This part holds an aircraft's tail surfaces and their servos inside a thin, tapering fuselage. The datum is the tailplane tube's axis on the centre line.

- Tailplane tube: 10 mm, crosswise.
- Elevator rods: 4 mm, 52 aft.
- Rudder rod: 4 mm, through a point 28 aft and 56 up, leaning 9.5° aft. Fin tubes of 8 and 6 mm stand parallel, 32 and 115 ahead of it.
- The fin's root has a 2.7 mm slot, with a cross screw 19 ahead of the rudder rod.
- Three servos, 30 x 10 x 33: two 52 aft and 60 down, facing outward; one 60 ahead of the rudder rod.
- Horn hubs, 9 mm: on the elevator rods 28 to 40 off the centre line, on the rudder rod 21 to 33 below the point given. The rudder's pushrod runs forward from its horn, 18 to port.
- Skins: about 146 mm apart inside at 102 ahead, 109 at 72 aft. Strips 24 wide line both seams.
- Flank covers: screws on 84 x 58, centred 3 ahead, 68 down.
- Loads: 25 N on each tailplane half; 25 N sideways, 230 above the fin's root.
- 60 a year.

All the hinge lines and servos must agree, so I put them in one powder-printed PA12 piece. Built up from sheet, it would need a jig for every angle.

Two rings, 4 mm thick, follow the skins and are bonded to them, with notches for the seam strips. A 2.4 mm spine on the centre line joins them and rises as a tongue into the fin's slot.

The fin's side load makes 25 x 0.23 = 5.8 N m. Its tubes sit in sockets 41 mm deep, and a 2 mm cross web, 6 mm ahead of the datum, takes the load to both flanks. The tailplane tube runs in a 14 mm boss from skin to skin.

Hinge rods turn in 4.25 mm bores. Each servo stands on two posts with pilot holes. Rails of 15 x 1.6 mm along the flanks carry the cover screws and brace the rings.

The part in build123d (millimetres):

```python
"""Tail frame, in the aircraft's coordinates: x to port, y aft, z up. The brief's datum lies at (0, 1700, 336)."""

import functools
import math
from bisect import bisect
from build123d import *

SIDES = (1, -1)  # port, starboard
UP = (Align.CENTER, Align.CENTER, Align.MIN)
CLEAR = {2: 2.4, 2.2: 2.5, 2.5: 2.9, 3: 3.4, 4: 4.5, 6: 6.6}  # clearance holes
PILOT = 1.7
HALF_WIDTH, BELLY, BELLY_RADIUS, BELLY_SLOPE = 82, 173, 28, 3  # the belly's slope is the draft of the formed sides
FUSELAGE = [  # y, deck, crease height, crease half-width, flank half-width, top of the flat flank, belly, belly radius, roundness
    (0, 262, 258, 5, 7, 252, 246, 4, 0.4),
    (10, 274, 264, 10, 17, 247, 230, 12, 0.25),
    (25, 292, 276, 17, 32, 242, 212, 23, 0.1),
    (50, 319, 297, 28, 51, 238, 196, 36, 0),
    (90, 353, 326, 42, 70, 236, 186, 42, 0),
    (140, 380, 351, 55, 79, 250, 182, 40, 0),
    (190, 398, 369, 64, HALF_WIDTH, 284, 178, 34, 0),
    (235, 409, 380, 70, HALF_WIDTH, 304, 174, 29, 0),
    (320, 421, 392, 76, HALF_WIDTH, 310, BELLY, BELLY_RADIUS, 0),
    (450, 434, 407, 80, HALF_WIDTH, 310, BELLY, BELLY_RADIUS, 0),
    (600, 447, 422, HALF_WIDTH, HALF_WIDTH, 310, BELLY, BELLY_RADIUS, 0),
    (790, 460, 437, HALF_WIDTH, HALF_WIDTH, 310, BELLY, BELLY_RADIUS, 0),
    (910, 460, 438, HALF_WIDTH, HALF_WIDTH, 310, BELLY, BELLY_RADIUS, 0),
    (1080, 453, 432, HALF_WIDTH, HALF_WIDTH, 310, BELLY, BELLY_RADIUS, 0),
    (1300, 440, 417, HALF_WIDTH, HALF_WIDTH, 310, BELLY, BELLY_RADIUS, 0),
    (1480, 425, 400, HALF_WIDTH, HALF_WIDTH, 310, BELLY, BELLY_RADIUS, 0),
    (1580, 413, 386, 76, 76, 310, 174, BELLY_RADIUS, 0),
    (1700, 396, 367, 64, 64, 310, 181, BELLY_RADIUS, 0.1),
    (1800, 380, 351, 53, 53, 310, 196, BELLY_RADIUS, 0.2),
    (1890, 362, 336, 43, 43, 306, 224, BELLY_RADIUS, 0.5),
    (1960, 345, 322, 36, 36, 302, 256, 30, 0.9),
    (2000, 337, 317, 33, 33, 302, 268, 30, 1),
    (2040, 333, 315, 31, 31, 302, 271, 29, 1)]
SKIN = 1.2
GLUE = 0.15
GAP = 0.6
LINED = SKIN + GLUE
WING_AT, INCIDENCE = (0, 780, 411), 3.5  # the leading edge at the centre line
WING = [(0, 0, 210), (800, 0, 210), (1000, 5, 213), (1200, 21, 219), (1400, 49, 230), (1550, 76, 240), (1665, 101, 249)]  # x, leading edge, trailing edge
WING_TIP = WING[-1][0]
TAIL_Z = 336
SEAM_STRIP = (24, 0.9)
STRIP_LINED = LINED + SEAM_STRIP[1] + GLUE
TAIL_OPENING = ((1632, 1762), (234, 302))
TAIL_RAIL = (15, 1.6)
TAIL_SCREWS = (84, 58)
SERVO, SERVO_AXIS, SERVO_LUGS, SERVO_LUG_Z = (30, 10, 33), 6, (10, -28), -10  # 10 mm wing servo
LINK = 60
LINK_Z = 9
HINGE_ROD = 4
AILERON = 1200
AILERON_LINE = ((1188, 169, 2.3), (1672, 212, 2.3))
AILERON_LINK = 1290
TAIL_RINGS = (1598, 1768)
TAIL_TUBE = (10, 8)
TAIL_TUBE_Y = 1700
ELEVATOR_Y = 1752
ELEVATOR_LINK = 43
RUDDER_AT, RUDDER_LEAN, RUDDER_END, RUDDER_LINK = (0, 1728, 392), 9.5, 790, -18
FIN_RODS, FIN_ROD_FOOT = [((8, 6), -32, 300), ((6, 4), -115, 100)], -48  # tube, ahead of the hinge, top
SPINE, FIN_WEB_Y, FIN_TONGUE, FIN_SCREW = 2.4, 1694, (-25, -13, 16), (-3.6, -19, 9)  # the tongue's front, back and top; where the head of its screw bears


def blend(rows, at):
    """The row at that station, on curves through the given rows that never overshoot them."""
    steps = [b[0] - a[0] for a, b in zip(rows, rows[1:])]
    rates = [[(v - u) / h for u, v in zip(a, b)] for a, b, h in zip(rows, rows[1:], steps)]
    slopes = [rates[0], *([2 * p * q / (p + q) if p * q > 0 else 0 for p, q in zip(a, b)] for a, b in zip(rates, rates[1:])), rates[-1]]
    k = min(max(bisect([r[0] for r in rows], at) - 1, 0), len(steps) - 1)
    t, h = (at - rows[k][0]) / steps[k], steps[k]
    return [(1 + 2 * t) * (1 - t) ** 2 * a + t * (1 - t) ** 2 * h * p + t * t * (3 - 2 * t) * b + t * t * (t - 1) * h * q
            for a, b, p, q in zip(rows[k], rows[k + 1], slopes[k], slopes[k + 1])][1:]


def stations(start, end, count):
    return [start + (end - start) * k / (count - 1) for k in range(count)]


def seam(y, where):
    """The height of the sides' seam on the deck (1) or under the belly (-1)."""
    return blend(FUSELAGE, y)[0 if where > 0 else 5]


def closed(*runs):
    """A wire through runs of edges that all lead the same way round, with straight lines across the gaps."""
    edges = []
    for run, following in zip(runs, runs[1:] + runs[:1]):
        edges += run
        if (run[-1] @ 1 - following[0] @ 0).length > 1e-5:
            edges.append(Edge.make_line(run[-1] @ 1, following[0] @ 0))
    return Wire(edges)


def half_outline(y, inset=0.0, start=0.0, side=1, back=False):
    """Edges of one side of the fuselage at y, from x = start on the deck round to the belly (back: the other way), inset from the skin."""
    top, crease, narrow, wide, flat, belly, radius, full = blend(FUSELAGE, y)
    drop, lean = top - crease, crease - flat
    corners = [Vector(x, y, z) for x, z in (
        (0, top), (narrow * (0.64 - 0.21 * full), top - drop * (0.2 - 0.15 * full)), (narrow, crease),
        (narrow + 0.15 * (wide - narrow), crease - 0.6 * lean - 0.3 * lean * full), (wide, flat + 0.35 * lean * (1 - full) + 0.05 * lean * full), (wide, flat),
        (wide, belly + wide * math.tan(math.radians(BELLY_SLOPE))), (0, belly))]
    ways = [(b - a).normalized() for a, b in zip(corners, corners[1:])]
    inward = [Vector(w.Z, 0, -w.X) for w in ways]
    bend = {k: math.tan(math.radians(ways[k - 1].get_angle(ways[k])) / 2) for k in (1, 2, 6)}
    shoulder = (corners[2] - corners[1]).length
    reach = {1: shoulder * (0.3 + 0.18 * full), 2: shoulder * (0.15 + 0.33 * full), 6: radius * bend[6]}
    points = [p + (m + n) * (inset / (1 + m.dot(n))) for p, m, n in zip(corners, inward[:1] + inward, inward + inward[-1:])]
    arcs = {}
    for k in bend:
        run = max(reach[k] - inset * bend[k], 0.25 * reach[k])
        a, b = points[k] - ways[k - 1] * run, points[k] + ways[k] * run
        centre = a + inward[k - 1] * (run / bend[k])
        arcs[k] = [a, centre + (points[k] - centre).normalized() * (run / bend[k]), b]
    first, last = (p + w * ((start - p.X) / w.X) for p, w in ((points[0], ways[0]), (points[7], ways[6])))
    runs = [[first, arcs[1][0]], arcs[1], [arcs[1][2], arcs[2][0]], arcs[2], [arcs[2][2], *points[3:6]], [points[5], arcs[6][0]], arcs[6], [arcs[6][2], last]]
    order, draw = -1 if back else 1, {2: Edge.make_line, 3: Edge.make_three_point_arc, 4: Edge.make_bezier}
    return [draw[len(run)](*(Vector(side * p.X, y, p.Z) for p in run[::order])) for run in runs[::order]]


def outline(y, inset=0.0):
    return closed(half_outline(y, inset), half_outline(y, inset, side=-1, back=True))


def hull_section(y, inset=LINED):
    """The fuselage's section as a flat sketch: x across, y up."""
    return Plane.XZ.offset(-y).to_local_coords(Face(outline(y, inset)))


@functools.cache
def hull(start, end, inset=0.0, count=8):
    """The fuselage between two stations as one solid."""
    return Solid.make_loft([outline(y, inset) for y in stations(start, end, count)])


def on_line(line, x, side=1):
    """The point at x on a straight line of the port wing, or its mirror image."""
    return Vector(side * x, *blend(line, x))


def frame(origin, x, z):
    return Location(Plane(origin, x, z))


def at(place, *point):
    """A point of that frame, in the product."""
    return tuple(round(v, 3) for v in (place * Pos(*point)).position)


def corners_of(width, length, y=0):
    return [(s * width / 2, y + t * length / 2) for s in SIDES for t in SIDES]


def mirrored(*points):
    return [(side * x, y) for x, y in points for side in SIDES]


def aileron_link(side):
    along = on_line(AILERON_LINE, WING_TIP, side) - on_line(AILERON_LINE, AILERON, side)
    return frame(on_line(AILERON_LINE, AILERON_LINK, side), (0, 0, -1), along)


def servo_place(link, hand, turn):
    return link * Location((0, hand * LINK, -LINK_Z), (0, 0, turn))


def tail_cover_place(side):
    """The middle of a tail cover's inner face: x aft along the flank, z outward."""
    fore, aft = (Vector(side * (blend(FUSELAGE, y)[3] - SKIN), y, sum(TAIL_OPENING[1]) / 2) for y in TAIL_OPENING[0])
    return frame((fore + aft) / 2, aft - fore, (aft - fore).cross(Vector(0, 0, side)))


WING_FRAME = Location(WING_AT, (-INCIDENCE, 0, 0))
RUDDER_FRAME = Location(RUDDER_AT, (-RUDDER_LEAN, 0, 0))
LINKS = [  # hinge frame, the side on which the servo lies, the turn of its case: ailerons, elevators, rudder
    *((WING_FRAME * aileron_link(side), -side, -90 * side) for side in SIDES),
    *((frame((side * ELEVATOR_LINK, ELEVATOR_Y, TAIL_Z), (0, -1, 0), (side, 0, 0)), side, -90 * side) for side in SIDES),
    (RUDDER_FRAME * Pos(0, 0, RUDDER_LINK), -1, 90)]
SERVOS = [servo_place(*link) for link in LINKS]
TAIL_COVERS = [tail_cover_place(side) for side in SIDES]


def boss(d, start, end, mode=Mode.ADD):
    run = Vector(end) - Vector(start)
    with Locations(Plane(start, z_dir=run)):
        Cylinder(d / 2, run.length, align=UP, mode=mode)


def bore(d, start, end):
    boss(d, start, end, Mode.SUBTRACT)


def block(low, high, mode=Mode.ADD):
    with Locations((Vector(low) + Vector(high)) / 2):
        Box(*(abs(b - a) for a, b in zip(low, high)), mode=mode)


def pierce(d, *points):
    with Locations(*points):
        Circle(d / 2, mode=Mode.SUBTRACT)


def slots(width, height, *points, radius=0):
    with Locations(*points):
        if radius:
            RectangleRounded(width, height, radius, mode=Mode.SUBTRACT)
        else:
            Rectangle(width, height, mode=Mode.SUBTRACT)


def strip_notches(y, *places):
    """Where the seam's strips pass a frame at y: on the deck (1), in the belly (-1)."""
    with BuildSketch(mode=Mode.PRIVATE) as notches:
        with Locations(*((0, seam(y, where)) for where in places)):
            Rectangle(SEAM_STRIP[0] + 2 * GAP, 16)
        add(hull_section(y, STRIP_LINED), mode=Mode.SUBTRACT)
    return notches.sketch


def servo_seat(foot):
    """Two posts under a servo's lugs, with the pilot holes of its screws."""
    for x, out in zip(SERVO_LUGS, SIDES):
        block((x - 3.7 * out, -4, foot), (x + 3.5 * out, 4, SERVO_LUG_Z))
        bore(PILOT, (x, 0, SERVO_LUG_Z), (x, 0, SERVO_LUG_Z - 6))


RUDDER_ROD = (-44, (RUDDER_END + 9 - RUDDER_AT[2]) / math.cos(math.radians(RUDDER_LEAN)))  # its ends, along the hinge
HORN_HUB = (-15, -3)  # its ends along the rod

front, rear = TAIL_RINGS
seat = RUDDER_LINK - LINK_Z + SERVO_LUG_Z
with BuildPart() as tail:
    for y in TAIL_RINGS:
        with BuildSketch(Plane.XZ.offset(-y)):
            add(hull_section(y + 4))
        extrude(amount=-4)
        with BuildSketch(Plane.XZ.offset(-y)):
            add(hull_section(y + 4, 7))
            slots(5, 400, (0, 300))
            add(strip_notches(y + 4, 1, -1))
        extrude(amount=-4, mode=Mode.SUBTRACT)
    with BuildSketch(Plane.YZ):  # the spine
        Polygon(*(at(RUDDER_FRAME, 0, y, seat - 2)[1:] for y in (-121.5, 47.5)), (rear + 2, 240), (ELEVATOR_Y - 8, 240), (ELEVATOR_Y - 8, 296), (TAIL_TUBE_Y, 318), (front + 2, 328),
                (front + 2, 372), align=None)
        pierce(22, (1754, 312))
    extrude(amount=SPINE / 2, both=True)
    with BuildSketch(Plane.XZ.offset(-FIN_WEB_Y)):  # a web takes the fin's side load to both flanks
        add(hull_section(FIN_WEB_Y + 2))
        add(strip_notches(FIN_WEB_Y + 2, 1), mode=Mode.SUBTRACT)
        slots(200, 300, (0, TAIL_Z - 150))
        slots(18, 19, *mirrored((19, 379.5)), radius=5)  # the rudder's pushrod passes here
        slots(34, 18, *mirrored((32, 354)), radius=8)
    extrude(amount=-2)
    with BuildPart():  # two rails in each flank join the rings, and carry the cover
        with Locations(*TAIL_COVERS):
            for v in SIDES:
                block((-120, v * (TAIL_SCREWS[1] / 2 - 4), -TAIL_RAIL[1] - GLUE), (120, v * (TAIL_SCREWS[1] / 2 - 4 + TAIL_RAIL[0]), 1))
        add(hull(front + 2, rear + 2, LINED), mode=Mode.INTERSECT)
    with Locations(*TAIL_COVERS):
        for u, v in corners_of(*TAIL_SCREWS):
            boss(6, (u, v, -7), (u, v, 0))
            bore(PILOT, (u, v, -7), (u, v, 0))
    reach = blend(FUSELAGE, TAIL_TUBE_Y + 7)[3] - LINED - 0.2
    boss(TAIL_TUBE[0] + 4, (-reach, TAIL_TUBE_Y, TAIL_Z), (reach, TAIL_TUBE_Y, TAIL_Z))
    reach = ELEVATOR_LINK + HORN_HUB[0] - 0.3
    boss(9, (-reach, ELEVATOR_Y, TAIL_Z), (reach, ELEVATOR_Y, TAIL_Z))
    block((-reach + 4, ELEVATOR_Y, TAIL_Z - 1), (reach - 4, rear + 2, TAIL_Z + 1))
    with Locations(RUDDER_FRAME):
        for (d, hole), y, top in FIN_RODS:
            boss(d + 4, (0, y, FIN_ROD_FOOT - 4), (0, y, -7))
        block((-SPINE / 2, FIN_TONGUE[0], seat - 4), (SPINE / 2, FIN_TONGUE[1], FIN_TONGUE[2]))
        block((-SPINE / 2, FIN_RODS[0][1], seat - 4), (SPINE / 2, FIN_TONGUE[0], -7))
        bore(CLEAR[2.2], (-SPINE, *FIN_SCREW[1:]), (SPINE, *FIN_SCREW[1:]))
        boss(9, (0, 0, RUDDER_ROD[0] - 4), (0, 0, RUDDER_LINK + HORN_HUB[0] - 0.3))
    for servo in SERVOS[2:]:
        with Locations(servo):
            block((SERVO_AXIS - SERVO[0] - 0.3, -SERVO[1] / 2 - 0.3, -SERVO[2] - 0.3), (SERVO_AXIS + 0.3, SERVO[1] / 2 + 0.3, 0), Mode.SUBTRACT)
            servo_seat(-SERVO[2] - 1)
    bore(TAIL_TUBE[0] + 0.1, (-90, TAIL_TUBE_Y, TAIL_Z), (90, TAIL_TUBE_Y, TAIL_Z))
    bore(HINGE_ROD + 0.25, (-90, ELEVATOR_Y, TAIL_Z), (90, ELEVATOR_Y, TAIL_Z))
    with Locations(RUDDER_FRAME):
        for (d, hole), y, top in FIN_RODS:
            bore(d + 0.1, (0, y, FIN_ROD_FOOT), (0, y, 10))
        bore(HINGE_ROD + 0.25, (0, 0, RUDDER_ROD[0] - 0.3), (0, 0, -20))

result = tail.part
```
